Heights are measured down from the spindle's top face.
- Job: the vertical pivot on which a whole lifting arm turns, inside a fixed housing.
- Above: a 19 mm steel plate with a 50 mm centring bore and eight holes for M12 on a 96 mm circle.
- Bearings: two opposed taper roller bearings 30216, bore 80, inner rings 26 wide. Their backs lie at 40 and 228, facing outward.
- Seal: a lip seal 120 x 140 x 13 runs on the spindle from 4 to 17.
- Play is set from below by a locknut KM16 (M80 x 2) and a tab washer with a 10 mm tongue. Below that is open pipe.
- Load: 4.3 kN m of bending and about 4 kN downward, from any side; slow turning by hand.
- Quantity: 60 a year.

Bending is greatest at the upper bearing: 4.3 kN m on an 80 mm section is 4,300,000 / 50,300 = 85 MPa. I turn the spindle from 42CrMo4 bought quenched and tempered, which leaves ample margin and needs no hardening afterwards. Both seats are turned in one chucking, so that they share an axis, then ground.

The head is 120 across, the seal's own size, and 36 deep. That gives the eight M12 holes 22 mm of thread. In bending, a screw sees up to 2 × 4,300 / (8 × 0.048) = 22 kN. A 49.95 pilot, 8 high, centres the plate.

A 98 mm shoulder at 40 stops the upper ring. The seats are 80.02 for a tight fit, with a 79 waist between them, so the upper ring runs free again once it has passed the lower seat. The thread begins 2 mm above the lower ring's back, so the nut presses the ring and not the spindle. A slot 11 wide takes the washer's tongue.

CAD program (CadQuery, mm):

```python
"""Slew spindle."""

import cadquery as cq

PITCH = {4: 0.7, 5: 0.8, 6: 1, 8: 1.25, 10: 1.5, 12: 1.75, 14: 2, 16: 2}
CORE = {5: 4.2, 6: 5, 8: 6.8, 10: 8.5, 12: 10.2}
LEAD_IN = 0.8
RELIEF_W = 4.15
SLEW_BEARING = (80, 140, 28.25, 26, 22, 14.1, 21, 16)  # 30216
SPIGOT_H = 8
SLEW_HEAD_D, SLEW_HEAD_H, SLEW_SHOULDER_D, SLEW_PILOT_D = 120, 36, 98, 50
SLEW_SEATS, SLEW_END, SLEW_SCREW_R, SLEW_TAP = (40, 228), 250, 48, 22  # down from the spindle's face
SLEW_NUT = (80, 2, 105, 15, 1.75, 10)
KEYWAY_DEPTH = 3.5
SEAT_FIT = 0.02
CHAMFER = 1.5


def tapped(part, d, depth):
    """Blind tapped holes in the spindle's face, drilled three pitches deeper."""
    for diameter, deep in ((d, depth), (CORE[d], depth + 3 * PITCH[d])):
        part = (
            part.copyWorkplane(cq.Workplane("XY"))
            .polarArray(SLEW_SCREW_R, 0, 360, 8)
            .circle(diameter / 2)
            .cutBlind(-deep)
        )
    return part


def keyway(nut, z_end, z_stop):
    """The slot for a tab washer's tongue, open at the thread's end."""
    width = nut[5] + 1
    plane = cq.Plane(origin=(nut[0] / 2 - KEYWAY_DEPTH, 0, z_end), xDir=(0, 0, 1), normal=(1, 0, 0))
    return cq.Workplane(plane).slot2D(2 * abs(z_stop - z_end) + width, width).extrude(2 * KEYWAY_DEPTH)


SLEW_THREAD = (-SLEW_END, 2 - SLEW_SEATS[1])


def make_slew_spindle():
    d, pitch = SLEW_NUT[:2]
    pilot, head, shoulder = (SLEW_PILOT_D - 0.05) / 2, SLEW_HEAD_D / 2, SLEW_SHOULDER_D / 2
    # A seat for an inner ring at each end, and between them a waist with a lead-in to each.
    seat, waist, length = (SLEW_BEARING[0] + SEAT_FIT) / 2, SLEW_BEARING[0] / 2 - 0.5, SLEW_BEARING[3] + 2
    lead = 2
    z0, z1 = -SLEW_SEATS[0], SLEW_THREAD[1]
    # The groove in which the thread runs out.
    groove = (d - 1.6 * pitch) / 2

    spindle = (
        cq.Workplane("XZ")
        .polyline([
            (0, SPIGOT_H),
            (pilot - LEAD_IN, SPIGOT_H),
            (pilot, SPIGOT_H - LEAD_IN),
            (pilot, 0),
            (head, 0),
            (head, -SLEW_HEAD_H + CHAMFER),
            (head - CHAMFER, -SLEW_HEAD_H),
            (shoulder, -SLEW_HEAD_H),
            (shoulder, z0),
            (seat, z0),
            (seat, z0 - length),
            (waist, z0 - length - lead),
            (waist, z1 + length + lead),
            (seat, z1 + length),
            (seat, z1 + RELIEF_W),
            (groove, z1 + RELIEF_W),
            (groove, z1),
            (d / 2, z1),
            (d / 2, -SLEW_END + CHAMFER),
            (d / 2 - CHAMFER, -SLEW_END),
            (0, -SLEW_END),
        ])
        .close()
        .revolve(360, (0, 0, 0), (0, 1, 0))
    )
    spindle = tapped(spindle, 12, SLEW_TAP)
    return spindle.cut(keyway(SLEW_NUT, *SLEW_THREAD))


result = make_slew_spindle()
```
